A countertop vegetable slicer stands on four legs, and this one serves two opposite corners: 6,000 a year. Measured from the frame's lower edge right under the fixing screw, the M8 screw enters the frame's side 13 mm up, that side leans inward by 1.5°, the flat underside is free for 15 mm inward and runs 27 mm toward the frame's end at a front leg but only 13 mm at a rear one, the counter is 168 mm below, and the foot's centre is 29.5 mm outward and 124 mm along the frame toward its end, which is to the right seen from outside; the rubber foot has an 11.2 mm socket, 24 deep, with its floor 7 mm above the counter. The leg carries 160 N at the foot and the blow of a dropped handle, is washed daily, and must stay at least 10 mm outward of the frame's side below 110 mm from the counter, where a pan slides in.

With the foot 124 mm to one side, 160 N tries to turn the leg about its single screw with 20 Nm. Friction alone shouldn't have to hold that, so a shoulder reaches 9 mm under the frame. On a front leg, which carries the most, its far end, 17.6 mm from the screw, takes about 1.1 kN. The shoulder is milled flat, with a relief groove for the frame's edge.

I cast the leg in A356 from a gravity die and treat it to T6 for the blow. The section is open to the outside, so the die draws sideways: an 8.5 mm plate against the frame, a 7.5 mm web below and a 7 mm rib along one edge. At the top, the 33 mm wide plate sees 20,000 / (8.5 x 33²/6) = 13 MPa in its own plane.

The inner face steps 23 mm outward to clear the pan. The 12.4 mm peg stretches the foot's socket by 1.2 mm, and a 0.6 mm bead bites into the rubber.

CAD program (build123d, mm):

```python
"""Leg A."""

from functools import cache
from math import radians, tan
from build123d import *

DRAFT = 1.5  # all castings
SLOPE = tan(radians(DRAFT))
EDGE_R = 1.5
STOCK = 1  # left on their milled faces
FRAME_Z = 168
FRAME_X = 81.5
LEG_Y = 119
LEG_SCREW_Z = 13
FOOT_X, FOOT_Y = 111, 243
LEG_TOP, LEG_HEEL, LEG_TOE = 26, -19.5, 13.5
LEG_SPLAY, LEG_HEEL_BEND, LEG_TOE_BEND = 46, -5.5, 4
LEG_PLATE, LEG_WEB, LEG_RIB, LEG_RIB_T = 8.5, 7.5, 21.5, 7
LEG_SHOULDER, LEG_SHOULDER_H = 9, 7
LEG_IN, LEG_OUT, LEG_KNEE_Z = 23, 42, -36
LEG_SOLE, LEG_PAD_T, LEG_PAD_OUT, LEG_PAD_R = 34 - FRAME_Z, 7, 9, 9
LEG_ROOT_R = 2.5
LEG_HOLE = 8.4
RELIEF_W, RELIEF_R = 6, 1  # the shoulder is milled flat, with a relief for the frame's edge
PEG_D, PEG_R, PEG_END = 12.4, 5, 7 - FRAME_Z
BEAD_Z, BEAD_R, BEAD_H = 10, 2, 0.6  # a bead on the peg bites into the foot
UP = (Align.CENTER, Align.CENTER, Align.MIN)


def outline(corners):
    """A closed outline through corners (u, v) or (u, v, radius)."""
    with BuildSketch() as sketch:
        with BuildLine():
            Polyline([c[:2] for c in corners], close=True)
        make_face()
        for corner in corners:
            if any(corner[2:]):
                fillet(sketch.vertices().sort_by_distance(corner[:2])[0], corner[2])
    face = sketch.face()
    return face if face.normal_at().Z > 0 else -face


def drafted(face, up, down=0, edge=0, angle=DRAFT):
    """A cast block: the face drawn up and down from the parting at z = 0, with draft, and with its far edges rounded."""
    with BuildPart() as block:
        for amount in filter(None, (up, -down)):
            with BuildPart() as half:
                extrude(face, amount)
                draft(half.faces().sort_by(Axis.Z)[1:-1], Plane.XY, angle if amount > 0 else -angle)
                if edge:
                    fillet(half.faces().sort_by(Axis.Z)[-1 if amount > 0 else 0].edges(), edge)
    return block.part


def box(x0, x1, y0, y1, r=0):
    return outline([(x0, y0, r), (x1, y0, r), (x1, y1, r), (x0, y1, r)])


def cross_hole(y, z, d, x0=-100, x1=100):
    """A hole along X."""
    return Solid.make_cylinder(d / 2, abs(x1 - x0), Plane((x0, y, z), z_dir=(x1 - x0, 0, 0)))


PEG = (FOOT_X - FRAME_X, FOOT_Y - LEG_Y)
LEG_INSIDE = [(-LEG_TOP * SLOPE, LEG_TOP), (-STOCK * SLOPE, STOCK), (-LEG_SHOULDER, STOCK - LEG_SHOULDER * SLOPE), (-LEG_SHOULDER, -LEG_SHOULDER_H),
              (LEG_IN, -LEG_SHOULDER_H - LEG_SHOULDER - LEG_IN), (LEG_IN, LEG_SOLE + (PEG[0] - LEG_IN) * SLOPE), (PEG[0], LEG_SOLE)]


@cache
def leg_casting():
    splay, end, high, low = tan(radians(LEG_SPLAY)), PEG[1] + LEG_PAD_OUT, LEG_TOP + 10, LEG_SOLE - 5
    rib, rib_bend = LEG_HEEL + LEG_RIB_T, LEG_HEEL_BEND + LEG_RIB_T * tan(radians(LEG_SPLAY / 2))
    pad, web = LEG_SOLE + LEG_PAD_T, LEG_IN + LEG_WEB
    side = [(LEG_HEEL, high), (LEG_HEEL, LEG_HEEL_BEND), (LEG_HEEL + (LEG_HEEL_BEND - low) * splay, low), (end, low),
            (end, LEG_TOE_BEND - (end - LEG_TOE) / splay, 10), (LEG_TOE, LEG_TOE_BEND), (LEG_TOE, high)]
    front = LEG_INSIDE + [(LEG_OUT, LEG_SOLE + (LEG_OUT - PEG[0]) * SLOPE), (LEG_OUT, LEG_KNEE_Z), (LEG_RIB, LEG_KNEE_Z + LEG_OUT - LEG_RIB),
                          (LEG_RIB, LEG_TOP - LEG_RIB + LEG_PLATE), (LEG_PLATE, LEG_TOP - LEG_PLATE * SLOPE)]
    hollow_side = [(rib, high), (rib, rib_bend), (rib + (rib_bend - pad) * splay, pad, 8), (2 * end, pad), (2 * end, high)]
    hollow_front = [(LEG_PLATE, high), (LEG_PLATE, LEG_KNEE_Z + web - LEG_PLATE), (web, LEG_KNEE_Z), (web, low), (2 * LEG_OUT, low), (2 * LEG_OUT, high)]
    with BuildPart() as hollow:
        add(Plane.YZ.offset(LEG_OUT + 1) * drafted(outline(hollow_side), 0, LEG_OUT))
        extrude(Plane.XZ * outline(hollow_front), 2 * end, both=True, mode=Mode.INTERSECT)
        floor = hollow.edges().filter_by_position(Axis.X, 0, web + 0.1).filter_by_position(Axis.Y, LEG_HEEL, 1.7 * end)
        fillet(floor.filter_by(lambda e: abs(e.tangent_at().X) < 0.9 and (abs(e.tangent_at().Y) < 0.99 or e.center().Z < pad + 1)), LEG_ROOT_R)
    with BuildPart() as leg:
        add(Plane.YZ.offset(-LEG_SHOULDER) * drafted(outline(side), 2 * LEG_OUT))
        extrude(Plane.XZ * outline(front), 2 * end, both=True, mode=Mode.INTERSECT)
        add(hollow.part, mode=Mode.SUBTRACT)
        fillet(leg.edges().sort_by_distance((LEG_OUT, end, pad - LEG_PAD_T / 2))[0], LEG_PAD_R)
        crests = [e for f in leg.faces().filter_by(GeomType.PLANE) if f.normal_at().X > 0.6 for e in f.edges()]
        flanks = [e for f in leg.faces() if 0 < f.normal_at().X < 2 * SLOPE for e in f.edges()]
        fillet([e for e in crests if e in flanks], EDGE_R)
        with Locations((*PEG, PEG_END)):
            Cylinder(PEG_D / 2, LEG_SOLE + 1 - PEG_END, align=UP)
        fillet(leg.edges().sort_by(Axis.Z)[0], PEG_R)
        with Locations((*PEG, PEG_END + BEAD_Z)):
            Torus(PEG_D / 2 + BEAD_H - BEAD_R, BEAD_R)
    return leg.part


with BuildPart() as leg:
    add(leg_casting())
    extrude(Plane.XZ * box(-2 * LEG_SHOULDER, RELIEF_R, 0, RELIEF_W, RELIEF_R), LEG_Y, both=True, mode=Mode.SUBTRACT)
    add(cross_hole(0, LEG_SCREW_Z, LEG_HOLE), mode=Mode.SUBTRACT)

result = leg.part
```
